- Fixed jaw that holds a tripod's front foot inside a camera dolly's frame tube. Datum: centre of the foot, a 20 mm rubber ball standing on the tube's inner floor, mid-width. Left is as seen from the tube's open end, looking at the foot.
- The tube is 46 mm wide and 16 mm high inside, open at the end beyond the foot. Its top has a 44 mm wide window that runs from 79 mm behind the foot to 24 mm ahead of it.
- A loose bar ahead of the foot is pulled toward this part by two M5 screws, 30 mm apart, level with the ball's centre.
- A 4 mm plate under the tube hangs on two M5 bolts that pass through this part, 6 mm left of centre, 22 and 44 mm behind the foot.
- The tube's left wall has a 5.5 mm hole, 36 mm behind the foot and 7.5 mm above the inner floor, to hold this part during assembly.
- That plate can be pushed up with 110 N, 92 mm left of its bolts.
- 300 a year.

One solid block does both jobs: it backs the foot and spreads the bolts' pull over the tube's floor. The plate's 110 N pries about the tube's left edge, 19 mm from the bolts, so they see 110 x 73 / 19 = 420 N between them, which is little for two M5.

The block is 45 x 40 x 15 mm, sawn from aluminium flat bar. It is wider than the window, so it slides in from the tube's open end with 1 mm to spare each way. The side screw then draws it against the left wall, and the holes are offset by 0.5 mm to suit.

Its flat front face touches the ball 10 mm from the centre. The clamp screws enter there, in blind M5 threads 13 mm deep. They pass to either side of the upright bolt holes, with nearly 4 mm of metal between. The side thread is 10 mm deep and lies between the two bolts.

The model, in CadQuery:

```python
"""Foot stop. The fixed jaw of the front foot's clamp, inside the frame tube; its bolts also carry the plate under the tube.

The origin is the middle of the front face's lower edge: 10 mm behind the foot's centre, 10 mm below it and 0.5 mm to its left.
+X points right, +Y away from the foot and +Z up.
"""

import math
import cadquery as cq

PITCH = {3: 0.5, 4: 0.7, 5: 0.8, 6: 1, 8: 1.25}
TAP_DRILL = {3: 2.5, 4: 3.3, 5: 4.2, 6: 5, 8: 6.8}
CLEAR = {3: 3.4, 4: 4.5, 5: 5.5, 6: 6.6, 8: 9}
RUN_OUT = 3  # pitches of plain hole under a blind thread
DRILL_POINT = 0.3  # length of a drill's point, in diameters
FRAME_Z, TUBE_W, TUBE_H, TUBE_WALL = 152, 50, 20, 2
FRAME_TOP = FRAME_Z + TUBE_H
STOP_BOLTS = [(-6, 990), (-6, 1012)]
FOOT_X, FOOT_D = 141, 20
BRACKET_T = 2
FRONT_PITCH = 30
STOP_W, STOP_H, STOP_L = 45, 15, 40
STOP_THREAD, SIDE_SCREW_Y, SIDE_THREAD = 13, 26, 10
TRIPOD_OUT, TRIPOD_Z, LEG_HINGE_R = 868, 1098, 28
FOOT_R = FOOT_X / math.cos(math.radians(30))
REAR_FOOT_Z, FRONT_FOOT_Z = FRAME_TOP + BRACKET_T + FOOT_D / 2, FRAME_Z + TUBE_WALL + FOOT_D / 2
SPLAY = math.atan2(FOOT_R - LEG_HINGE_R, TRIPOD_Z - REAR_FOOT_Z)
FRONT_FOOT_OUT = TRIPOD_OUT + LEG_HINGE_R + (TRIPOD_Z - FRONT_FOOT_Z) * math.tan(SPLAY)
STOP_OUT = FRONT_FOOT_OUT - FOOT_D / 2
STOP_X = (STOP_W - TUBE_W) / 2 + TUBE_WALL


def blind_thread(d, depth):
    """The room of a tapped blind hole under z = 0."""
    core, floor = TAP_DRILL[d], depth + RUN_OUT * PITCH[d]
    return (
        cq.Workplane("XZ")
        .polyline([(0, 0), (d / 2, 0), (d / 2, -depth), (core / 2, -depth), (core / 2, -floor), (0, -floor - DRILL_POINT * core)])
        .close()
        .revolve(360, (0, 0, 0), (0, 1, 0))
    )


stop = (
    cq.Workplane("XY")
    .box(STOP_W, STOP_L, STOP_H, centered=(True, False, False))
    .pushPoints([(x - STOP_X, STOP_OUT - out) for x, out in STOP_BOLTS])
    .circle(CLEAR[5] / 2)
    .cutThruAll()
)

front_thread = blind_thread(5, STOP_THREAD).rotate((0, 0, 0), (1, 0, 0), 90)
for x in (-FRONT_PITCH / 2, FRONT_PITCH / 2):
    stop = stop.cut(front_thread.translate((x - STOP_X, 0, FOOT_D / 2)))

side_thread = blind_thread(5, SIDE_THREAD).rotate((0, 0, 0), (0, 1, 0), -90)
stop = stop.cut(side_thread.translate((-STOP_W / 2, SIDE_SCREW_Y, STOP_H / 2)))

result = stop
```
